A loose lid over a hot bath must find its place when someone sets it down without looking, and this part under the lid guides it. Take x from the centreline, y forward from the fixed plate behind the opening and z up from the lid's underside, in mm. The bath's side walls are at x ±66 and straight up to y 74, then turn through 40 mm corners into the front wall at y 114; their upper edge flares outward with a 5 mm radius between z −6 and −1. The lid's handle screws pass at (±32, 64). Steam, glycol and silicone oil up to 150 °C reach the part, and flasks below need the space under z −25. Yearly need: 2,000.

Four tongues do the guiding, one for each side of the opening, so the part is a cross cut from 1 mm stainless 304 and bent down at its ends. Passivated 304 suits the steam and the bath liquids.

Each tongue slopes inward by about 25° and ends 10 mm below the lid. The tips stand some 3 mm inside the side and front walls, so the lid may be set down that far off and still slide home. Once down, the side and front tongues have about 0.5 mm of play at the flare.

The side tongues are 58.5 mm wide and end at y 72, before the round corners begin. Those at front and back are 48 mm wide, inside the front wall's straight part. The handle's own screws pass through two 4.5 mm holes and hold the liner to the lid, so it needs no fasteners of its own.

CAD program (OpenSCAD, mm):

```openscad
// Cover liner. The front edge of the fixed plate lies at y = 34 (BRIDGE_FRONT) here, not at y = 0; x and z are as in the brief.

$fn = 96;

T = 1;  // the liner's sheet
T2 = 1.5;  // lid and fixed plate
M4_CLEAR = 4.5;
BRIDGE_FRONT = 34;
BOW_Y = 98;
BOW_SPAN = 64;
TANK_W = 132;
TANK_L = 244;
TANK_Y = 26;
eps = 0.01;

BOW_FEET = [for (s = [-1, 1]) [s * BOW_SPAN / 2, BOW_Y]];

x = TANK_W / 2 + T;
back = BRIDGE_FRONT + T2;
front = TANK_Y + TANK_L / 2 + T;
lead = 4.5;
low = -10;

function unit(v) = v / norm(v);
function left(v) = [-v[1], v[0]];
function turned(v, a) = v * cos(a) + left(v) * sin(a);

// Arc around corner b, shifted to the left of the path by shift.
function bend(a, b, c, r, shift) =
    let (
        u = unit(b - a),
        v = unit(c - b),
        angle = acos(u * v),
        side = sign(left(u) * v),
        centre = b - u * r * tan(angle / 2) + left(u) * side * r,
        steps = ceil($fn * angle / 360)
    )
    [for (i = [0 : steps])
        centre + left(turned(u, side * angle * i / steps)) * (shift - side * r)];

// Straights through the corners, joined by bends.
function route(corners, r, shift) =
    let (n = len(corners) - 1)
    concat(
        [corners[0] + left(unit(corners[1] - corners[0])) * shift],
        [for (i = [1 : n - 1])
            each bend(corners[i - 1], corners[i], corners[i + 1], r, shift)],
        [corners[n] + left(unit(corners[n] - corners[n - 1])) * shift]
    );

// Sheet folded along a middle line with an inner radius of t, from start to end along z.
module fold(middle, t, start, end) {
    one = route(middle, 1.5 * t, t / 2);
    other = route(middle, 1.5 * t, -t / 2);
    translate([0, 0, start])
        linear_extrude(end - start)
            polygon(concat(one, [for (i = [len(other) - 1 : -1 : 0]) other[i]]));
}

// Cylinders to cut holes with, down through the panel.
module pins(points, d) {
    for (p = points)
        translate([p[0], p[1], -T - eps])
            cylinder(d = d, h = T + 2 * eps);
}

difference() {
    union() {
        rotate([90, 0, 0])
            fold([[lead - x, low], [-x, -T / 2], [x, -T / 2], [x - lead, low]],
                 T, -BOW_Y - 8, -back - 12);
        rotate([90, 0, 90])
            fold([[back + lead, low], [back, -T / 2], [front, -T / 2], [front - lead, low]],
                 T, -24, 24);
    }
    pins(BOW_FEET, M4_CLEAR);
}
```
